A drive link rocks at 2° inside the splined bore of a hydraulic motor's rotor, and something must keep its hard end off the flat cover below, which has a 13.2 mm drain hole on the motor's axis. The rotor's bore is 20 mm across the spline tips and circles 2.25 mm off that axis; the link's end face is 17.5 mm across and leaves a little over 2 mm above the cover. Only the link's weight and light end thrust rest on it, in oil. Leakage must still reach the drain, and 5,000 are needed a year.

A plain loose washer does this. At 19.9 mm it drops into the spline's bore with 0.1 mm of play and travels with the rotor. When it sits 2.25 mm off the axis, its nearer edge is still 7.7 mm out, while the drain hole's edge is at 6.6 mm, so it can't tip into the hole.

The 10 mm bore lets leakage through to the drain and leaves a ring 3.75 mm wide under the link's end. The tilted link stands on its rim and rubs there in a circle, so the washer is hardened 100Cr6, turned from bar and ground to 2 mm. Small 0.2 mm chamfers on the outside keep it from catching on the spline.

The part in OpenSCAD (millimetres):

```openscad
// Link spacer.

$fn = 96;

socket_minor = 20;
spacer_d = socket_minor - 0.1;  // keeps the rocking link off the cover and its drain
spacer_bore = 10;
spacer_t = 2;
spacer_chamfer = 0.2;

// Half section: bore on the left, chamfered rim on the right.
rotate_extrude()
    polygon([
        [spacer_bore / 2, 0],
        [spacer_d / 2 - spacer_chamfer, 0],
        [spacer_d / 2, spacer_chamfer],
        [spacer_d / 2, spacer_t - spacer_chamfer],
        [spacer_d / 2 - spacer_chamfer, spacer_t],
        [spacer_bore / 2, spacer_t]
    ]);
```
